- Lengthwise member under one half of a tracked carrier's plank deck. It carries the planks and the hangers of the axles.
- Its ends meet two cross tubes, 25.4 mm square and level with it, whose faces are 661.9 mm apart.
- Datum: its middle. Four 25.4 mm square legs stand under it at -220, -35.4, 125 and 309.7 mm.
- Four planks, 162 mm wide and 19 thick, lie across its top, centred at ±82.5 and ±247.5 mm. They are fixed from below, so that the deck stays smooth.
- Standing track tension bends it with 211 N m. Driving adds to that, and a railing shares the load.
- Outdoors, wet and muddy.
- Four a year.

Bending decides this part. I take 25.4 mm square S235 tube, level with its neighbours, saw it to 661.9 mm and weld it in.

The planks need a screw each, driven up through both walls, so there are four pairs of 4.5 mm holes at ±82.5 and ±247.5 mm. They weaken the two walls that bend most. At a hole a 1.5 mm wall leaves a section modulus of 873 mm³: 211 N m / 873 = 242 MPa, over the 235 MPa yield. A 3 mm wall leaves 1,391 mm³ and 152 MPa. That is the wall I use, and the rest of the margin is for driving loads.

A 4.2 x 38 screw passes the 25.4 mm tube and bites 12.6 mm into the plank, so it can't come through the deck. The holes miss all four legs, so a short driver reaches every screw from below. I add no other holes.

CAD program (CadQuery, mm):

```python
"""Stringer. Carries the hangers and the planks; the plank screws go up through both walls"""

import cadquery as cq

LENGTH = 1400
TUBE = 25.4                                        # 1 inch square tube
SPINE_WALL, SPINE_CORNER = 3, 4                    # heaviest for the stringers and the divider between them, which the tracks' pull bends
BAY = (LENGTH - 3 * TUBE) / 2
PLANK_PITCH = 165
BAY_PLANKS = 4
PLANK_XS = [(k - (BAY_PLANKS - 1) / 2) * PLANK_PITCH for k in range(BAY_PLANKS)]
PLANK_SCREW_HOLE = 4.5


def box_tube(length, wall, corner, w=TUBE, h=TUBE):
    """A length of hollow section, centred, along X."""
    bore = (
        cq.Workplane("XY")
        .box(length, w - 2 * wall, h - 2 * wall)
        .edges("|X")
        .fillet(corner - wall)
    )
    return cq.Workplane("XY").box(length, w, h).edges("|X").fillet(corner).cut(bore)


screw_holes = (
    cq.Workplane("XY")
    .pushPoints([(x, 0) for x in PLANK_XS])
    .circle(PLANK_SCREW_HOLE / 2)
    .extrude(TUBE, both=True)
)

result = box_tube(BAY, SPINE_WALL, SPINE_CORNER).cut(screw_holes)
```
